For transport, steel straps lock an alternator's rotor to its front housing. The straps lie ahead of the housing, and something must fill the gap at each of their M10 bolts. All of it comes off before the machine is coupled, and must not be forgotten.

Stations run forward from the housing's face.
- The strap's back lies at 25.4 mm. It must stay flat when the bolts are tight.
- The bolt passes a 12.5 mm hole in the housing, on a radius of 265.1 mm.
- The housing's centring spigot rises from the face at radius 255.55 mm. Its edge must not be touched.
- Bolts are tightened with 20 to 40 N m, up to about 20 kN.

Make 2,000 a year, for one journey each.

A piece of tube is enough. Its length is the gap, 25.4 mm, so the strap stays flat and doesn't bend the parts that it holds.

The bore is 11 mm, the normal clearance for M10. The outside is 17 mm. From the bolt to the spigot there are 9.55 mm, so 8.5 mm of radius leaves about 1 mm free while the bolt is central. The play in the holes is larger than that, so the fitter holds the tube outward as the bolt is tightened. A much smaller tube would sink into the housing's 12.5 mm hole.

At 20 kN the wall carries 20,000 / 132 mm² = 152 MPa, below the 235 MPa at which S235 yields. On the housing, round the larger hole, the pressure is about 190 MPa, which cast iron takes.

It is sawn from tube and deburred. A green coat sets it off from the machine, so the fitter sees what has to come off.

The part in OpenSCAD (millimetres):

```openscad
// Strap spacer.

$fn = 96;

STRAP_BOLT_M = 10;
DISC_X = -25.4;  // the strap's back; here stations run rearward from the housing's face
STRAP_SPACER_D = 17;
STRAP_SPACER_BORE = 11;  // ISO 273 clearance hole for STRAP_BOLT_M

module annulus(outer_r, inner_r) {
    difference() {
        circle(outer_r);
        circle(inner_r);
    }
}

bore = STRAP_SPACER_BORE;
d = STRAP_SPACER_D;
t = -DISC_X;

linear_extrude(t)
    annulus(d / 2, bore / 2);
```
